Give the robot's foot its grip and cushioning. It walks, pivots and lands on smooth indoor floors and mats, with up to 1,100 N on one foot, sometimes on the heel alone.

Heights count from the underside of the foot's metal plate, lengths from the ankle axis. The plate is 8 mm thick. It runs from 54 mm behind the axis to 128 ahead and is at most 62 mm wide. Its underside has eight open pockets, 4.5 mm deep under heel and ball and at least that between, which reach from 2 to 24 mm on each side of the middle: one pair from 34 to 2 behind the axis, the others from 2 to 40, 44 to 74 and 78 to 106 ahead. A hard shoe surrounds it, with its lower edge at +3. The shoe runs from 63 behind to 144 ahead, 66 mm wide at the heel and 78 at the ball, with rounded ends. The edge of the new part should follow it.

Four screws hold the shoe to the plate from below, at 41 behind (12 to each side) and 88 ahead (16 to each side). They must stay reachable. Left and right feet are alike; 8,000 a year.

Grip and cushioning both point to rubber, and natural rubber wears well on dry floors. It is compression-friendly in shape: one open cup with six low blocks on its floor, without undercuts, bonded under the plate.

The tread is 5 mm thick under heel and ball. A landing on a heel patch of 40 x 50 mm gives 1,100 / 2,000 = 0.55 MPa at the floor, which is mild for rubber. But two of the plate's pockets, 32 x 22 mm each, lie over that patch, and only 2,000 - 1,408 = 592 mm² of metal bears on the tread. Under a plain cup that makes 1,100 / 592 = 1.9 MPa, much of it under ribs 4 mm wide, which sink in while the rubber bulges into the pockets. So six solid blocks, 4.5 mm high and moulded in one with the tread, fill the pockets under heel and ball. They follow the pockets' round corners and draft with 0.2 mm of room, and are bonded in; the holes for the front screws go on through theirs. The two at the heel are 31 x 21 mm at their tops, so 592 + 1,302 = 1,894 mm² bears, with 1,100 / 1,894 = 0.58 MPa on average. Each of these two gives 104 x 4.5 x 0.2 / 651 = 0.14 mm until it fills its room, and then can't bulge further; the front pair can still bulge into its screw holes. The two pockets from 2 to 40 ahead stay open, since the tread is raised there. In the middle the tread rises by up to 1.6 mm, so the foot stands on heel and ball. Heel and toe curve up, so that it rolls instead of catching an edge.

The rim rises 2.4 mm round the plate, with 0.2 mm of room. It locates the sole for bonding and takes side loads when the foot pivots. It ends 0.6 mm below the shoe's edge and follows the shoe's outline. Four 6 mm holes let a driver through to the screws, so the shoe comes off with the sole in place.

CAD program (FreeCAD, mm):

```python
"""Sole. X points forward and Z up; the origin lies straight under the ankle axis, 30 above the underside of the foot's plate."""

import math

import FreeCAD as App
import Part
from FreeCAD import Vector

SOLE_Z, SOLE, SOLE_RIM = -35, 5, 8  # the tread, and the rubber over it: under the foot plate, and at the rim
SOLE_HOLE = 6
SOLE_BLOCKS, SOLE_BLOCK = ((-34, -2), (44, 74), (78, 106)), 4.5  # they fill the foot plate's pockets under heel and ball: from and to along X; height
WELT_GAP = 0.6  # the sole's rim ends so far under the shoe's, clear of the gates' stubs
FOOT_Z, WELT_Z = SOLE_Z + SOLE, SOLE_Z + SOLE_RIM
LAST = [(-63, 33, 21, 0), (-4, 35, 25, 0.4), (28, 36, 26, 1.6), (50, 37, 16, 1.2), (78, 39, 2, 0), (144, 38, -9, 1.2)]  # x, half width, top, the tread's lift
SHOE_ROWS = [(x, half, SOLE_Z + lift, top) for x, half, top, lift in LAST]
SHOE_ENDS = (32, 36)
FOOT_PLATE = [(-54, -13), (-38, -26), (100, -31), (128, -15), (128, 15), (100, 31), (-38, 26), (-54, 13)]
SHOE_SCREWS = ((-41, 12), (-41, -12), (88, 16), (88, -16))


def spline(points, start, end):
    """The cubic spline through points at the parameters 0, 1, 2 and so on, with the derivatives start and end at its ends."""
    n = len(points) - 1
    before = [1 / 4] + [1 / 6] * (n - 2)
    after = [1 / 6] * (n - 2) + [1 / 4]
    poles, ratios = [points[0] + start * (1 / 3)], [0]
    for p, a, c in zip(points[1:-1], before, after):
        pivot = 1 - a - c - a * ratios[-1]
        poles.append((p - poles[-1] * a) * (1 / pivot))
        ratios.append(c / pivot)
    poles.append(points[-1] - end * (1 / 3))
    for k in range(n - 1, 0, -1):
        poles[k] = poles[k] - poles[k + 1] * ratios[k]
    curve = Part.BSplineCurve()
    curve.buildFromPolesMultsKnots([points[0]] + poles + [points[-1]], [4] + [1] * (n - 1) + [4], [float(k) for k in range(n + 1)], False, 3)
    return curve


def section(x, half, z0, mid, power, slope):
    """The outline across X at x, from mid down to z0. power: 2 an ellipse, 3 full, 6 nearly square. It leans in from mid by slope, the draft."""
    high = z0 - mid
    lean = min(slope * abs(high), 0.6 * half)
    fine = []
    for k in range(401):
        t = k * math.pi / 400
        r = abs(math.sin(t)) ** (2 / power) if 0 < k < 400 else 0
        fine.append(Vector(x, (half - lean * r) * math.copysign(abs(math.cos(t)) ** (2 / power), math.cos(t)), mid + high * r))
    run = [0]
    for a, b in zip(fine, fine[1:]):
        run.append(run[-1] + (b - a).Length)
    points, i = [fine[0]], 0
    for k in range(1, 12):
        s = run[-1] * k / 12
        while run[i + 1] <= s:
            i += 1
        points.append(fine[i] + (fine[i + 1] - fine[i]) * ((s - run[i]) / (run[i + 1] - run[i])))
    points.append(fine[-1])
    ways = [Vector(0, -lean, way * high).normalize() * (run[-1] / 12) for way in (1, -1)]
    return Part.Wire([spline(points, *ways).toShape(), Part.makeLine(fine[-1], fine[0])])


def rounded(row, depth, mid):
    """Rows that close the end row over depth with a dome."""
    x, half, z0, z1 = row
    out = []
    for f in (0.12, 0.2, 0.3, 0.4, 0.5, 0.6, 0.7, 0.8, 0.87, 0.93, 0.97, 0.99, 1):
        out.append((x + depth * (1 - math.sqrt(1 - f * f)), half * f, mid + (z0 - mid) * f, mid + (z1 - mid) * f))
    return out


def even(rows):
    """Rows at even steps, on curves that pass through the given ones and never overshoot them: a loft through uneven sections bulges."""
    steps = [math.hypot(b[0] - a[0], max(abs(v - u) for u, v in zip(a[1:], b[1:]))) for a, b in zip(rows, rows[1:])]
    rates = [[(v - u) / h for u, v in zip(a, b)] for a, b, h in zip(rows, rows[1:], steps)]
    slopes = [rates[0], *([2 * p * q / (p + q) if p * q > 0 else 0 for p, q in zip(a, b)] for a, b in zip(rates, rates[1:])), rates[-1]]
    out, count = [], min(max(round(sum(steps) / 15), 16), 32)
    for i in range(count):
        s, k = i * sum(steps) / (count - 1), 0
        while k < len(steps) - 1 and s > steps[k]:
            s, k = s - steps[k], k + 1
        t, h = s / steps[k], steps[k]
        out.append([(1 + 2 * t) * (1 - t) ** 2 * a + t * (1 - t) ** 2 * h * p + t * t * (3 - 2 * t) * b + t * t * (t - 1) * h * q for a, b, p, q in zip(rows[k], rows[k + 1], slopes[k], slopes[k + 1])])
    return out


def body(rows, start, end, mid, power, draft):
    """A smooth solid along X through rows (x, half width, z0, z1), of which it gives only what lies below mid.
    start, end: the depths of the domes that close the ends inside the first and last x."""
    rows = even(rounded(rows[0], start, mid) + rows[1:-1] + rounded(rows[-1], -end, mid)[::-1])
    wires = []
    for k, (x, half, z0, z1) in enumerate(rows):
        a, b = rows[max(k - 1, 0)], rows[min(k + 1, len(rows) - 1)]
        steep = min(math.hypot(1, abs(b[1] - a[1]) / (b[0] - a[0])), 4)
        wires.append(section(x, half, z0, mid, power, math.tan(math.radians(draft)) * steep))
    return Part.makeLoft(wires, True, False, False, 8)


def cone(at, d, length, draft):
    """A round bar of diameter d at `at` that widens by `draft` upwards."""
    return Part.makeCone(d / 2, d / 2 + length * math.tan(math.radians(draft)), length, at)


def slab(corners, start, end, draft, radius, wider):
    """A polygon with rounded corners carried along Z from start to end, growing by `draft`; its corners run counterclockwise."""
    flat = [Vector(x, y, 0) for x, y in corners]
    normals = [(b - a).normalize().cross(Vector(0, 0, 1)) for a, b in zip(flat, flat[1:] + flat[:1])]
    wires = []
    for level, grow in ((start, wider), (end, wider + abs(end - start) * math.tan(math.radians(draft)))):
        arcs = []
        for c, m, n in zip(flat, normals[-1:] + normals, normals):
            centre = c + (m + n) * ((grow - radius) / (1 + m.dot(n))) + Vector(0, 0, level)
            arcs.append((centre + m * radius, centre + (m + n).normalize() * radius, centre + n * radius))
        edges = []
        for arc, following in zip(arcs, arcs[1:] + arcs[:1]):
            edges += [Part.Arc(*arc).toShape(), Part.makeLine(arc[2], following[0])]
        wires.append(Part.Wire(edges))
    return Part.makeLoft(wires, True, True)


def oblong(u0, u1, v0, v1):
    return [(u0, v0), (u1, v0), (u1, v1), (u0, v1)]


def sole():
    """A rubber cup for the foot plate, rounded at heel and toe, with blocks for the plate's pockets; a driver reaches the shoe's screws through it."""
    top = FOOT_Z + SOLE_BLOCK
    skin = body(SHOE_ROWS, *SHOE_ENDS, WELT_Z, 7, 3)
    rim = WELT_Z - WELT_GAP
    skin = skin.cut(Part.makeBox(240, 100, -rim, Vector(-80, -50, rim)))
    room = slab(FOOT_PLATE, FOOT_Z, top + 1, 3, 12, 0.2)
    blocks = [slab(oblong(x0, x1, y0, y1), FOOT_Z - 1, top, -3, 3, -0.2) for x0, x1 in SOLE_BLOCKS for y0, y1 in ((2, 24), (-24, -2))]
    holes = [cone(Vector(x, y, SOLE_Z - 1), SOLE_HOLE, SOLE + SOLE_BLOCK + 3, 2) for x, y in SHOE_SCREWS]  # the front ones pass through blocks
    return skin.cut(room).fuse(blocks).cut(holes)


result = sole()
Part.show(result)
```
